- Bearing for the rocker that locks a drone's battery; one on each side of the fuselage, 800 a year.
- Datum: the rocker's pivot axis, which is upright (z); x outward, y aft.
- Rocker: a lug with a 2.1 mm eye, up to 4.3 high and 5.2 long inside the fuselage, reaching in to x = -2.3. It swings 7 degrees.
- Side plate: inner face at x = 2.3, with an M2 screw at y = -8, z = 0. The rocker's return spring sits round that screw's head.
- Bulkhead: its front face is at y = 2.5 and its edge at x = -3. M2 screws come through it at x = -5.5, z = ±4.5.
- Load: half the pull of a 1.3 kg battery. That is 6.4 N with the aircraft held tail down, and several times as much in a hard landing.

Bolted to two walls at right angles, the block also ties the side plate to the bulkhead. It is milled from 6061 and anodised: 10.8 x 13.5 x 16.

A pocket 4.8 high and 5.3 deep takes the rocker's lug with about 0.3 above and below. Its floor lies 0.7 beyond the lug's tip, so the lug can swing. The pocket is open to the rear, where the bulkhead has already ended.

The pivot is a 2 mm spring pin through the full height. It is held over 5.6 mm of metal above and below the pocket, so the rocker's pull acts close to its supports.

Three M2 threads, 5 deep, meet the given screws. All features are symmetrical about z = 0. Turned over, the same block therefore serves on the other side, and the shop makes one piece instead of two hands.

The model, in OpenSCAD:

```openscad
// Latch block. Lies about the latch's pin

$fn = 96;

SIDE_X = 40.8;
BULKHEAD_U = -85.5;
LATCH_X = 38.5;
LATCH_U = -88;
BUTTON_Y = -8;
BLOCK_HALF = 8;
BLOCK_FLOOR = -3;
BLOCK_SCREW_X = -5.5;
BLOCK_SCREW_Z = 4.5;
THREAD_PITCH = 0.4;  // M2
M2_DEPTH = 5;
SPRING_PIN_D = 2;
UP = [0, 0, 0];
AFT = [-90, 0, 0];
RIGHT = [0, 90, 0];
eps = 0.01;

side = SIDE_X - LATCH_X;
rear = BULKHEAD_U - LATCH_U;

// A place on a face that looks that way: holes and screw shanks go in against it.
module facing(place, way = UP) {
    translate(place) rotate(way) children();
}

module rectangle(a0, a1, b0, b1, radius) {
    offset(r = radius) offset(delta = -radius)
        translate([a0, b0]) square([a1 - a0, b1 - b0]);
}

module block(x0, x1, y0, y1, z0, z1) {
    translate([x0, y0, z0]) cube([x1 - x0, y1 - y0, z1 - z0]);
}

module drill(d, depth) {
    translate([0, 0, -depth]) cylinder(d = d, h = depth + eps);
}

// Blind threads, over a tapping hole that is two pitches deeper.
module tap(d, depth) {
    drill(d, depth);
    drill(d - THREAD_PITCH, depth + 2 * THREAD_PITCH);
}

difference() {
    block(-8.5, side, -11, rear, -BLOCK_HALF, BLOCK_HALF);

    translate([BLOCK_FLOOR, 0, 0]) rotate([90, 0, 90])
        linear_extrude(side - BLOCK_FLOOR + eps)
            rectangle(-4.6, rear + 3, -2.4, 2.4, 1.6);

    facing([0, 0, BLOCK_HALF]) drill(SPRING_PIN_D, 2 * BLOCK_HALF + eps);

    facing([side, BUTTON_Y, 0], RIGHT) tap(2, M2_DEPTH);

    for (z = [-BLOCK_SCREW_Z, BLOCK_SCREW_Z])
        facing([BLOCK_SCREW_X, rear, z], AFT) tap(2, M2_DEPTH);
}
```
